The grab's jaw has four curved tines on a cross tube. A web fills each of the three spaces between them and keeps the tines from folding sideways.

Datum: the tube's axis, with distances ahead of it and below it.

- Tube: 100 mm outside diameter.
- Tines: 20 mm thick at 234 mm pitch. At 248 mm below the axis, their edges lie 82 and 213 mm ahead; at 423 mm below, 104 and 207 mm ahead. The web must stay between these edges.
- Rake: its tines, 25 mm thick, are fixed, and enter the three spaces as the jaw shuts, near the middle of each. The one in the middle space then reaches up to 362 mm below the axis at 122 mm ahead, and its nose to 113 mm below at 38 mm ahead. The web must clear them.
- One tine may take the jaw's whole closing force, 40 kN at its tip, and the web must tie it to its neighbour.
- Soil should fall through, and the driver should see the tips.
- Scraped by logs and stones. Needed: 450 a year.

A flat web leaning 24° would stay within the tines' edges too, 110 mm ahead at 248 mm below the axis and 188 mm ahead at 423 mm below. But it would pass the nose of the rake's middle tine by only 6 mm, and bend easily when one tine alone is pushed back. A single fold makes this one much stiffer against that, and leaves 23 mm at the nose. The upper leg leans 32° forward from the tube, and the lower one turns back by 46° to stay within the tines' edges. It is 214 mm wide, the clear space between two tines, and is welded to both and to the tube, which closes a stiff frame.

I use 10 mm wear plate, since logs scrape along it. Plate this hard cracks on a tight bend, so the inside radius is 30 mm, three thicknesses.

The lower leg is cut away by an arch of R97 that starts 86 mm below the fold. What remains is a full-width band at the knee and two legs that taper to 10 mm along the tines. Soil drops through the arch and the driver sees past it. It also lets the rake's tines in when the jaw shuts: the one in the middle space would strike an uncut leg from 118 mm below the fold, and the arch clears it by about 25 mm. The laser cuts the arch in the flat blank, before folding.

CAD program (OpenSCAD, mm):

```openscad
// Jaw web. The origin is the jaw's pivot, 170 mm behind the tube's axis and 145 mm above it; ahead is -X and below is -Y.

$fn = 192;

JAW_PITCH = 234;
JAW_T = 20;
CROSS = [-170, -145];  // cross tube
TUBE_D = 100;
WEB_T = 10;
WEB_R = 30;
WEB_UPPER = [293, 32];  // legs: length, lean
WEB_LOWER = [180, -14];
WEB_ARCH_R = 97;
WEB_ARCH_TOP = 86;
WEB_W = JAW_PITCH - JAW_T;

function polar(centre, length, degrees) = centre + length * [cos(degrees), sin(degrees)];

function arc(centre, r, from, to, steps = 24) =
    [for (i = [0:steps]) polar(centre, r, from + (to - from) * i / steps)];

// A plate folded once, to the left, on its way from start to end. The points lie on its middle.
module folded(start, knee, end, before, after, thickness, radius) {
    centre = polar(knee, (radius + thickness / 2) / cos((after - before) / 2), (before + after) / 2 + 90);
    polygon(concat(
        [polar(start, thickness / 2, before - 90)],
        arc(centre, radius + thickness, before - 90, after - 90),
        [polar(end, thickness / 2, after - 90), polar(end, thickness / 2, after + 90)],
        arc(centre, radius, after - 90, before - 90),
        [polar(start, thickness / 2, before + 90)]
    ));
}

// headings of the legs, downwards
UPPER_HEADING = 270 - WEB_UPPER[1];
LOWER_HEADING = 270 - WEB_LOWER[1];

WEB_START = polar(CROSS, TUBE_D / 2, UPPER_HEADING);
WEB_KNEE = polar(CROSS, WEB_UPPER[0], UPPER_HEADING);
WEB_END = polar(WEB_KNEE, WEB_LOWER[0], LOWER_HEADING);

module web() {
    difference() {
        linear_extrude(height = WEB_W, center = true)
            folded(WEB_START, WEB_KNEE, WEB_END, UPPER_HEADING, LOWER_HEADING, WEB_T, WEB_R);

        // arch in the lower leg
        translate(polar(WEB_KNEE, WEB_ARCH_TOP + WEB_ARCH_R, LOWER_HEADING))
            rotate([90, 0, LOWER_HEADING])
                cylinder(r = WEB_ARCH_R, h = 2 * WEB_T, center = true);
    }
}

web();
```
